Two of these connect the AAA cells of a toy to its wiring: one touches a plus pole, the other carries a coil spring for a minus pole. Both should be the same part.

- Slot in the plastic tray: 0.45 mm thick, 8.1 high, 12.5 wide at its foot and 12.7 at its mouth. The contact is pushed in from the mouth and must stay.
- Cell axis: 4.7 mm above the slot's foot. Ribs before the slot stand 1.45 mm from its back wall, and the plus pole passes between them by 0.8 mm or more.
- Spring: 2.9 mm inside diameter, soldered on.
- An opening of 3 × 1 mm leads down through a 1.7 mm floor. A lead or a 0.5 mm fuse leg is soldered below it.
- 3 V, up to 0.34 A; must not rust.
- Quantity: 120,000 a year.

Plain DC01 strip, 0.3 mm thick, carries 0.34 A easily. Nickel plating keeps it from rusting and takes solder. A die embosses and blanks it flat, with no bends, which suits 120,000 a year.

The plate is 8 mm high. A barb on each edge, 2.7 to 3 mm up, makes it 12.62 mm wide where the slot is still under 12.6, so it bites into the plastic as it goes in.

A button 0.6 mm high sits on the cell's axis. Its top is 0.9 mm from the slot's back wall, 0.55 mm behind the ribs' faces, so a plus pole of 0.8 mm reaches it. Its base is 2.8 mm across and centres the 2.9 mm spring, so one part serves both poles.

The 2.4 mm tab is 4.6 mm long and comes out 2.9 mm below the floor. A 1 mm hole in it takes the lead or the fuse leg for soldering.

The part in CadQuery (millimetres):

```python
"""Cell contact."""

import cadquery as cq

COVE = 0.6
CELL_Z = 20.4
BAY_HALF = 14.2
BAY_FLOOR = 14
BAY_WALL = 1.1
STRIP = 0.3
CONTACT_HIGH = 8
TAB_WIDE = 2.4
TAB_LONG = 4.6
TAB_HOLE = 1
BARB = 0.3
BUTTON_D, BUTTON_HIGH = 1.6, 0.6
BAY_DECK = BAY_FLOOR + BAY_WALL
DIVIDER = 1.2
CELL_ROOM = BAY_HALF - BAY_WALL - DIVIDER / 2
CONTACT_FOOT = BAY_DECK + COVE
BUTTON_AT = CELL_Z - CONTACT_FOOT


def contact_plate(half):
    """The blank of a contact: a barb on each edge, and a solder tab below."""
    edge = half - BARB + 0.06
    side = [
        (TAB_WIDE / 2, -TAB_LONG, 0.6),
        (TAB_WIDE / 2, 0, 0.2),
        (edge, 0, 0.3),
        (edge, 1.5),
        (edge + BARB, 2.7),
        (edge + BARB, 3),
        (edge, 3.1),
        (edge, CONTACT_HIGH, 0.5),
    ]
    return side + [(-x, *rest) for x, *rest in reversed(side)]


half = CELL_ROOM / 2
corners = contact_plate(half)

part = (
    cq.Workplane("XY")
    .polyline([corner[:2] for corner in corners])
    .close()
    .moveTo(0, TAB_WIDE / 2 - TAB_LONG)
    .circle(TAB_HOLE / 2)
    .extrude(STRIP)
)
for x, y, *radius in corners:
    if radius:
        corner_edge = cq.selectors.NearestToPointSelector((x, y, STRIP / 2))
        part = part.edges("|Z").edges(corner_edge).fillet(radius[0])

button = cq.Workplane(
    obj=cq.Solid.makeCone(
        BUTTON_D / 2 + BUTTON_HIGH, BUTTON_D / 2, BUTTON_HIGH, pnt=cq.Vector(0, BUTTON_AT, 0)
    )
)

result = part.union(button.translate((0, 0, STRIP))).cut(button)
```
